This plate closes the rear of a robot joint's motor and carries its brake and electronics. From the seat on the motor housing (bore 85, outside 94 mm, M2 threads on an 89.5 mm circle at 20°, 90°, 150°, 210°, 270° and 330°), a 25 × 37 × 7 bearing lies from 4 mm in front to 3 mm behind and takes 164 N either way from the reducer, plus 40 N rearward from a wave washer. Its sprung retainer, 39 mm across and 1.5 thick, has three round-ended lobes, 5.5 wide, for M2 screws at radius 21.5, at 90°, 210° and 330°. Windings, 54.6 mm inside, end 5 mm in front; the brake wheel, 35 mm across at its foot, starts 5.7 mm behind. Behind also stand three M3 pillars (radius 32; 60°, 180°, 300°), a solenoid with 10 mm spigot (radius 25.5, 130°) and two M2 ears (radius 26.5, ±9.5), and a 6 W heat block with two M2.5 screws (radius 32.5, ±6, 240°). Motor leads pass at radius 37, 282°, in a grommet for a 7 mm hole. Yearly need: 1,600.

Two things fix the thickness: windings in front and a brake wheel behind. The rim is 5 mm thick, and a spigot 4 mm long centres the plate in the motor housing, so the middle has 9 mm for the bearing.

The outer ring rests on a shoulder 2 mm wide, in a boss that stands 1.5 mm further forward, inside the windings. The seat is 6.8 mm deep. The 7 mm ring thus stands 0.2 mm proud, and the retainer bends onto it and clamps it.

A recess with three lobes sinks the retainer below the rear face, clear of the brake wheel.

It is turned from 6061-T6 bar, which spreads the 6 W into the motor housing. All holes go straight through, so one drilling set-up reaches them. The uneven screw at 20° lets the plate fit only one way, which keeps brake and leads in place.

The model, in CadQuery:

```python
"""Large bearing plate. Its seat on the motor housing lies at z = 18; z points to the rear, and angles run from x."""

import math
import cadquery as cq

CLEARANCE = {2: 2.4, 2.5: 2.9, 3: 3.4, 4: 4.5, 5: 5.5, 6: 6.6, 8: 9}
FIT = 0.02
LEAD = 0.5  # lead-in chamfer
SPLINE_AT = 3
FRONT_WALL, PLATE_T = 8, 5
ABUTMENT_W, ABUTMENT_T = 2, 1.5  # the plate's shoulder under the rear outer ring
RETAINER_RIM = 1
RETAINER_NIP = 0.2
RETAINER_PLAY = 0.25
LOBE_ANGLES, LOBE_OUT, LOBE_SLOT = (90, 210, 330), 3, 6
PLATE_SCREW, PLATE_SCREW_ANGLES = 2, (20, 90, 150, 210, 270, 330)  # one is out of step, so that the plate fits one way only
POST_ANGLES = (60, 180, 300)
BRAKE_ANGLE, BRIDGE_ANGLE = 130, 240
EAR_OUT = 1
BLOCK_SCREW = 2.5
BLOCK_SCREWS = ((32.5, -6), (32.5, 6))

rear_bearing = (25, 37, 7)
post, post_circle = 3, 32
brake_circle, solenoid_spigot, ears = 25.5, 10, 9.5
lead_angle, lead_hole = 282, 7

nose = 63
spline_w, roller_w, brim_t = 10, 18, 3
motor, stator, stack, winding = 47, 42.5, 22, 5

spline_z = -nose + SPLINE_AT
inner_z = spline_z + spline_w
outer_z = inner_z + 1
brim_z = outer_z + roller_w
motor_z = brim_z + brim_t
stack_z = motor_z + FRONT_WALL + 1 + winding
plate_spigot = rear_bearing[2] - 3
rear_bearing_z = stack_z + stack + winding + 1
retainer_z = rear_bearing_z + rear_bearing[2]
motor_end = rear_bearing_z + plate_spigot
plate_z = motor_end + PLATE_T
plate_circle = (stator + motor) / 2
lead_circle = stator - 5.5


def around(radius, angle, side=0):
    """The point at (radius, side), turned about the axis by the angle."""
    a = math.radians(angle)
    return radius * math.cos(a) - side * math.sin(a), radius * math.sin(a) + side * math.cos(a)


posts = [around(post_circle, angle) for angle in POST_ANGLES]
plate_screws = [around(plate_circle, angle) for angle in PLATE_SCREW_ANGLES]
block_screws = [around(x, BRIDGE_ANGLE, y) for x, y in BLOCK_SCREWS]
lobe_screws = [around(rear_bearing[1] / 2 + LOBE_OUT, angle) for angle in LOBE_ANGLES]
ear_screws = [around(brake_circle + EAR_OUT, BRAKE_ANGLE, side * ears) for side in (1, -1)]

bearing, front = rear_bearing[1] / 2, rear_bearing_z
boss, recess, floor = front - ABUTMENT_T, bearing + RETAINER_RIM + RETAINER_PLAY, retainer_z - RETAINER_NIP

plate = (
    cq.Workplane("XZ")
    .polyline([
        (bearing - ABUTMENT_W, boss),
        (bearing + ABUTMENT_T, boss),
        (bearing + ABUTMENT_T, front),
        (stator - FIT - LEAD, front),
        (stator - FIT, front + LEAD),
        (stator - FIT, motor_end),
        (motor, motor_end),
        (motor, plate_z),
        (recess, plate_z),
        (recess, floor),
        (bearing + 0.3, floor),
        (bearing, floor - 0.3),
        (bearing, front),
        (bearing - ABUTMENT_W, front),
    ])
    .close()
    .revolve(360, (0, 0, 0), (0, 1, 0))
)

plate = (
    plate.copyWorkplane(cq.Workplane("XY", origin=(0, 0, plate_z)))
    .polarArray((rear_bearing[1] + LOBE_OUT) / 2, LOBE_ANGLES[0], 360, len(LOBE_ANGLES))
    .slot2D(LOBE_OUT + LOBE_SLOT, LOBE_SLOT)
    .cutBlind(floor - plate_z)
    .pushPoints(lobe_screws + ear_screws)
    .hole(PLATE_SCREW)
    .pushPoints(plate_screws)
    .hole(CLEARANCE[PLATE_SCREW])
    .pushPoints(posts)
    .hole(post)
    .pushPoints([around(brake_circle, BRAKE_ANGLE)])
    .hole(solenoid_spigot)
    .pushPoints([around(lead_circle, lead_angle)])
    .hole(lead_hole)
    .pushPoints(block_screws)
    .hole(BLOCK_SCREW)
)

result = plate
```
